A servo pinion opens and shuts the gripper of a desktop robot arm through this piece, which hangs under the right jaw and moves with it. With the jaw's pivot as datum and the shut jaw pointing along x, the pinion's centre is 27 mm away at 160.5°, counted towards the other jaw. The pinion has 8 teeth of module 3 with a 25° pressure angle and stalls at 0.14 N m. The jaw swings from 8° past shut to 80° open, away from its partner. Two M3 screws join the piece to the jaw: the pivot screw, which has to thread into both, and one at x = 9.5 that clamps from below. 2,000 are wanted each year.

A centre distance of 27 mm and a pinion of 12 mm pitch radius leave 15 mm for this side, so the teeth belong to a ten-tooth wheel of module 3. That also raises the servo's torque by 1.25.

Only 88° of it is ever used, so I cut three teeth, 36° apart, with the middle one at 195° from the jaw's line. At both ends of travel the mesh is then about equally far from it, 42° and 46°. The teeth are stubs, 0.88 of a module high above the pitch circle.

The piece is laser-cut from 3 mm acrylic. At stall a tooth carries 0.14 / 0.012 = 12 N, and the clamp screw holds the resulting 175 N mm with 18 N at 9.5 mm. An 8 mm wide arm leads to that screw's 3.2 mm hole, and a heel joins arm and teeth with a 6 mm round. The pivot hole is 2.6 mm, for the shared thread. One spare hole sits behind the middle tooth.

The part in FreeCAD (millimetres):

```python
"""Sector. Three teeth for the pinion, and an arm along x that is screwed to the right jaw."""

import math
import FreeCAD as App
import Part
from FreeCAD import Vector


def polar(start, length, angle):
    """The point that lies a length from start, at an angle above x."""
    return start + Vector(length * math.cos(math.radians(angle)), length * math.sin(math.radians(angle)), 0)


T = 3  # extruded acrylic sheet, within 0.15
RUN_HOLE = 3.2  # an M3 screw passes or turns in it
TIGHT_HOLE = 2.6  # an M3 screw forms its thread in it
BAR_W = 8
HUB_D = 13
SECTOR_HOLE = 7.5
PRESSURE_ANGLE, ADDENDUM, BACKLASH = 25, 0.88, 0.25  # stub teeth; the addendum in modules
DRIVE_MODULE = 3
SECTOR_TEETH = 10
JAW_OPEN = 15
JAW_PIN = 9.5  # the screw that ties the right jaw to the sector
SECTOR_ANGLE = 180
SECTOR_HEEL = [(11.5, 42), (11.5, 68), (BAR_W, 135)]  # radius, and angle from the middle tooth
SECTOR_BLEND = 6  # from the heel into the arm


def tooth_wheel(module, teeth, at, hub=0):
    """Involute teeth at the angles given, on a root circle; beyond them the outline falls back to a hub of that radius."""
    pitch, step = module * teeth / 2, 360 / teeth
    base, tip, root = pitch * math.cos(math.radians(PRESSURE_ANGLE)), pitch + ADDENDUM * module, pitch - (ADDENDUM + 0.2) * module
    involute = lambda r: math.degrees(math.tan(math.acos(base / r)) - math.acos(base / r))
    half = lambda r: step / 4 - math.degrees(BACKLASH / 4 / pitch) + involute(pitch) - involute(max(r, base))
    radii = [base + (tip - base) * k**2 / 16 for k in range(5)]
    foot, spot = root + 0.3 * module, lambda r, angle: polar(Vector(0, 0, 0), r, angle)
    wheel = []
    for angle in at:
        rise = [spot(r, angle - half(r)) for r in radii]
        fall = [spot(r, angle + half(r)) for r in reversed(radii)]
        wheel.append(Part.LineSegment(spot(foot, angle - half(foot)), rise[0]))
        wheel.append(Part.Arc(*rise[:3]))
        wheel.append(Part.Arc(*rise[2:]))
        wheel.append(Part.Arc(rise[-1], spot(tip, angle), fall[0]))
        wheel.append(Part.Arc(*fall[:3]))
        wheel.append(Part.Arc(*fall[2:]))
        wheel.append(Part.LineSegment(fall[-1], spot(foot, angle + half(foot))))
        if angle != at[-1] or len(at) == teeth:
            wheel.append(Part.Arc(spot(foot, angle + half(foot)), spot(root, angle + step / 2), spot(foot, angle + step - half(foot))))
    if len(at) < teeth:
        first, last = at[0] - half(foot), at[-1] + half(foot)
        wheel.append(Part.LineSegment(spot(foot, last), spot(hub, last)))
        wheel.append(Part.Arc(spot(hub, last), spot(hub, (first + last) / 2 + 180), spot(hub, first)))
        wheel.append(Part.LineSegment(spot(hub, first), spot(foot, first)))
    return Part.Face(Part.Wire([curve.toShape() for curve in wheel]))


def bar(start, end, width):
    """A round-ended bar along x, between two pivots."""
    r = width / 2
    outline = [
        Part.LineSegment(Vector(start, -r, 0), Vector(end, -r, 0)),
        Part.Arc(Vector(end, -r, 0), Vector(end + r, 0, 0), Vector(end, r, 0)),
        Part.LineSegment(Vector(end, r, 0), Vector(start, r, 0)),
        Part.Arc(Vector(start, r, 0), Vector(start - r, 0, 0), Vector(start, -r, 0)),
    ]
    return Part.Face(Part.Wire([curve.toShape() for curve in outline]))


origin = Vector(0, 0, 0)
middle = SECTOR_ANGLE + JAW_OPEN
teeth = tooth_wheel(DRIVE_MODULE, SECTOR_TEETH, [middle + k * 360 / SECTOR_TEETH for k in (-1, 0, 1)], HUB_D / 2)
arm = bar(0, JAW_PIN, BAR_W)
heel = [polar(origin, radius, middle + angle) for radius, angle in SECTOR_HEEL]
heel_face = Part.Face(Part.makePolygon([origin, *heel, origin]))

solids = [face.extrude(Vector(0, 0, T)) for face in (teeth, arm, heel_face)]
sector = solids[0].multiFuse(solids[1:]).removeSplitter()

corner = heel[-1] + Vector(0, 0, T / 2)
sector = sector.makeFillet(SECTOR_BLEND, [e for e in sector.Edges if e.CenterOfMass.distanceToPoint(corner) < 0.01])

sector = sector.cut(Part.makeCylinder(TIGHT_HOLE / 2, T, origin))
for spot in (Vector(JAW_PIN, 0, 0), polar(origin, SECTOR_HOLE, middle)):
    sector = sector.cut(Part.makeCylinder(RUN_HOLE / 2, T, spot))

result = sector
Part.show(result)
```
